Along the hinge axis of a film sealer's hood runs a steel torsion bar, wound to as much as 49 N m, which needs a cover that turns with the hood and keeps hands and film away. Measured from the hood's left face, the cover reaches from the inner side of a steel hinge plate at 6 mm to a steel anchor plate at 535 mm; both plates have round eyes of 30 mm on the axis, and the hinge plate's 18 mm hole is reamed after the hood frame has been welded. The bar is pushed in last, from the left, with a 7.5 mm shank and hexagon heads 13.9 mm over the corners, fixed parts leave a radius of 21 mm free round the axis, and 300 covers are needed a year.

A round tube on the hinge axis covers the bar on all sides and sweeps no extra room as the hood swings. It would also hold the pieces of the shank if the bar broke. Its 0.4 kg lies on the axis, so it adds nothing to the moment that lifts the hood.

It is sawn square from 22 x 1.5 mm mild steel tube, 535 - 6 = 529 mm long, welded to both plates and powder coated with the frame. The outside leaves (30 - 22) / 2 = 4 mm of each eye for the weld.

The bore is 19 mm. A reamer that comes through the 18 mm hole runs on into the tube without touching it, and the bar's heads pass with about 2.5 mm to spare all round, so the bar can be pushed through blind.

The model, in FreeCAD:

```python
"""Bar guard. Its left end, on the hinge plate, lies on z = 0, 6 mm from the hood's left face, and z runs to the right along the hinge axis.

HOOD_X and ANCHOR_X are counted from the left end of the machine's body, 50 mm to the left of the hood's left face.
"""

import FreeCAD as App
import Part
from FreeCAD import Vector

HOOD_X = (50, 625)
HINGE_T = 6
BAR_GUARD_D = 22
BAR_GUARD_WALL = 1.5
ANCHOR_X = 585

d = BAR_GUARD_D
bore = BAR_GUARD_D - 2 * BAR_GUARD_WALL
length = ANCHOR_X - HOOD_X[0] - HINGE_T

result = Part.makeCylinder(d / 2, length).cut(Part.makeCylinder(bore / 2, length))
Part.show(result)
```
